Dust bin for a round robot cleaner, lifted out of the top by hand. x is forward from the body's centre, z up from the floor.

Its pocket spans x −79.9 to 16.9 and y ±66.9, with rear corners of 25 mm radius. The floor is at z = 32, but at 16.4 between x = −8.6 and 14.9, y ±64.9. At x = −30 a finger bay 24 mm wide reaches y = ±88 on each side; its floor has a slot, 10.8 mm long in x and 2.6 mm wide, whose outer edge is at y = ±69.7, underside at z = 30.8.

Dirty air enters from below through 7 × 55 mm at x = 3.5. A flap closes it at z = 34, under a bar with three 2.4 × 4 mm pegs at x = 8.9, 20 mm apart. Clean air leaves downwards at x = −50, through a round fan guard 45.4 mm wide, its top at z = 35.6. Foam rings at both openings push up with 3 N in all.

A flat filter lies at z = 47. The lid sits at z = 53, with 7 mm hooks front and rear, tops at 51.8.

Hold 120 ml. 200,000 yearly.

The pocket gives the outline: 96 × 133 mm at the rim, in ABS with 1.2 mm walls. The floor steps from z = 32 over the fan down to 16.4 in front, and together the two levels hold about 160 ml.

A riser brings the dirty air up to z = 34, so about 39 ml of settled dust, lying level, stay below its edge; above that, only the shut flap keeps dust from running back out. Three sockets on its front wall take the bar's pegs. The clean air goes down a chimney of 46.4 mm bore, 0.5 mm clear of the fan guard. The chimney's top and a 1.4 mm ledge round the wall are both at z = 47, so one flat filter seals on both.

The foam would lift a loose bin, so a latch hangs on each side in the finger bays and hooks under the pocket's floor. Each is 1.6 mm thick and about 21 mm long; giving way by 0.7 mm strains it by 1.5 × 1.6 × 0.7 / 21² = 0.4%. Lips above them take the fingertips, and pinching the latches frees both. Their 35° faces also let go under a firm pull.

The mould parts at the rim, with one slide for each latch and each hook window.

The part in build123d (millimetres):

```python
"""Bin."""

import math
from build123d import *

DRAFT, FINE_DRAFT = 1, 0.6
PART_WALL = 1.4
PRESS = 0.06
LEAD_IN = 0.3
BARB, BARB_TIP = 0.7, 3.5  # of all snap arms: the hook's depth, and the length of its nose
PEG_D = 2.4
FAN_X = -50
INTAKE_X = 3.5
INTAKE_L = 55
INTAKE_W = 7
BIN_REAR, BIN_FRONT, BIN_Y, BIN_STEP_X, BIN_CORNERS, BIN_WALL, BIN_LEDGE = -79.5, 16.5, 66.5, -8.5, (25, 7), 1.2, 1.5
BIN_LOW_Z, BIN_MID_Z, RISER_Z, FILTER_Z, BIN_TOP_Z = 16.4, 32, 34, 47, 53
BIN_BARB_W = 7
BIN_CATCH_Z = 51.8
POCKET_WALL = 1.2
FINGER_X = -30
LATCH_Y = 69.7
LATCH_W = 10
LATCH_T = 1.6
LATCH_RAMP = 35
LATCH_LIP = 2
LATCH_ROOT_Z, LATCH_Z = BIN_TOP_Z - PART_WALL, BIN_MID_Z - POCKET_WALL
CHIMNEY_R = 23.2
FLAP_BAR_W = 4.4
FLAP_PEG_X = 8.9
FLAP_PEG_PITCH = 20
FLAP_PEG_L = 4
SIDES = (1, -1)
BELOW = (Align.CENTER, Align.CENTER, Align.MAX)


def lean(height, angle=DRAFT):
    """How far a drafted wall leans over its height."""
    return abs(height) * math.tan(math.radians(angle))


FLAP_PEGS = [(FLAP_PEG_X, k * FLAP_PEG_PITCH) for k in (-1, 0, 1)]


def turn(profile, at=(0, 0), mode=Mode.ADD):
    """Revolves (radius, z) points about the upright through at."""
    with BuildSketch(Plane(origin=(*at, 0), x_dir=(1, 0, 0), z_dir=(0, -1, 0))) as section:
        Polygon(*profile, align=None)
    return revolve(section.sketch, Axis((*at, 0), (0, 0, 1)), mode=mode)


def prism(outline, wide_z, narrow_z, draft=DRAFT, mode=Mode.ADD):
    """Extrudes an outline from wide_z to narrow_z, up or down, narrowing by the draft."""
    way = Vector(0, 0, narrow_z - wide_z)
    solids = [Solid.extrude(Pos(0, 0, wide_z) * face, way) for face in outline.faces()]
    if draft:
        neutral = Plane((0, 0, wide_z), z_dir=way)
        solids = [solid.draft(solid.faces() - solid.faces().filter_by(Axis.Z), neutral, draft) for solid in solids]
    return add(solids, mode=mode)


def slab(at, length, width, radius=0, angle=0):
    """A rectangle, with round corners if it has a radius."""
    with BuildSketch() as outline:
        with Locations(Location(at, angle)):
            RectangleRounded(length, width, radius) if radius else Rectangle(length, width)
    return outline.sketch


def post(at, d, root_z, tip_z, mode=Mode.ADD, draft=FINE_DRAFT):
    """A drafted round post, d across at its tip."""
    turn([(0, root_z), (d / 2 + lean(tip_z - root_z, draft), root_z), (d / 2, tip_z), (0, tip_z)], at, mode)


def bore(at, d, mouth_z, end_z, lead=LEAD_IN):
    """A plain hole with a lead-in at its mouth."""
    way = math.copysign(1, end_z - mouth_z)
    mouth = [(d / 2 + lead, mouth_z), (d / 2, mouth_z + way * lead)] if lead else [(d / 2, mouth_z)]
    turn([(0, mouth_z), *mouth, (d / 2, end_z), (0, end_z)], at, Mode.SUBTRACT)


def snap_arm(x, edge_y, root_z, catch_z, thick, widths, ramp):
    """A hanging arm whose barb catches outward under an edge. widths: at its root and its tip; ramp: the slope of the holding face."""
    face, tip, crest_z = edge_y - 0.1, catch_z - BARB_TIP, catch_z - BARB * math.tan(math.radians(ramp))
    with BuildPart() as arm:
        with BuildSketch(Plane.YZ.offset(x)):
            Polygon((face - thick, root_z), (face - thick + lean(root_z - tip, FINE_DRAFT), tip), (face - 0.4, tip), (edge_y + BARB, crest_z - 0.5), (edge_y + BARB, crest_z),
                    (face, catch_z + 0.1 * math.tan(math.radians(ramp))), (face, root_z), align=None)
        extrude(amount=widths[0], both=True)
        with BuildSketch(Plane.XZ.offset(-edge_y)):
            Polygon((x - widths[0] / 2, root_z), (x - widths[1] / 2, tip), (x + widths[1] / 2, tip), (x + widths[0] / 2, root_z), align=None)
        extrude(amount=2 * thick, both=True, mode=Mode.INTERSECT)
    return arm.part


def bin_outline(inset=0.0, rear=None):
    """The bin's rim; with rear, only its deep front part."""
    with BuildSketch() as outline:
        with Locations((BIN_FRONT - inset, 0)):
            Rectangle(BIN_FRONT - inset - (BIN_REAR + inset if rear is None else rear), 2 * (BIN_Y - inset), align=(Align.MAX, Align.CENTER))
        if rear is None:
            fillet(outline.vertices().group_by(Axis.X)[0], BIN_CORNERS[0] - inset)
        fillet(outline.vertices().group_by(Axis.X)[-1], BIN_CORNERS[1] - inset)
    return outline.sketch


def intake_outline(grow=0.0):
    return slab((INTAKE_X, 0), INTAKE_W + 2 * grow, INTAKE_L + 2 * grow, 2 + grow)


def catch_window(side):
    """The window in the bin's rim for a barb of its lid, at the front (side 1) or the rear (-1)."""
    with BuildPart() as window:
        with Locations(((BIN_FRONT if side > 0 else BIN_REAR) + side * 3, 0, BIN_CATCH_Z)):
            Box(9, BIN_BARB_W + 1, 2.2, align=BELOW)
    return window.part


t, fan, windows = BIN_WALL, (FAN_X, 0), [catch_window(s) for s in SIDES]
latch = snap_arm(FINGER_X, LATCH_Y, LATCH_ROOT_Z, LATCH_Z, LATCH_T, (LATCH_W, LATCH_W - 1), LATCH_RAMP)
with BuildPart() as tub:
    prism(slab((FINGER_X, 0), LATCH_W + 4, 2 * (LATCH_Y + LATCH_LIP), 1.5), BIN_TOP_Z, LATCH_ROOT_Z, 0)  # lips for the fingertips, from which the latches hang
    for grow, mode in (t, Mode.ADD), (0, Mode.SUBTRACT):
        inset, band_z = t - grow, FILTER_Z - grow
        prism(bin_outline(inset), BIN_TOP_Z, band_z, mode=mode)
        prism(bin_outline(inset + BIN_LEDGE), band_z, BIN_MID_Z + t - grow, mode=mode)
        prism(bin_outline(inset + BIN_LEDGE + lean(FILTER_Z - BIN_MID_Z - t), BIN_STEP_X + inset), BIN_MID_Z + t - grow, BIN_LOW_Z + t - grow, mode=mode)
    add([latch, latch.mirror(Plane.XZ)])
    add(windows, mode=Mode.SUBTRACT)
    # riser over the intake, with sockets for the flap bar on its front wall
    prism(intake_outline(t), BIN_LOW_Z + t, RISER_Z)
    for at in FLAP_PEGS:
        post(at, FLAP_BAR_W, BIN_LOW_Z + t, RISER_Z)
        bore(at, PEG_D - PRESS, RISER_Z, RISER_Z - FLAP_PEG_L)
        post(at, PEG_D - 0.4, RISER_Z - FLAP_PEG_L, BIN_LOW_Z + t, Mode.SUBTRACT)
    prism(intake_outline(), BIN_LOW_Z, RISER_Z, mode=Mode.SUBTRACT)
    # chimney over the fan
    post(fan, 2 * (CHIMNEY_R + t - 0.2), BIN_MID_Z + t, FILTER_Z)
    turn([(0, BIN_MID_Z), (CHIMNEY_R + LEAD_IN, BIN_MID_Z), (CHIMNEY_R, BIN_MID_Z + LEAD_IN), (CHIMNEY_R - 0.2, FILTER_Z), (0, FILTER_Z)], fan, Mode.SUBTRACT)

result = tub.part
```
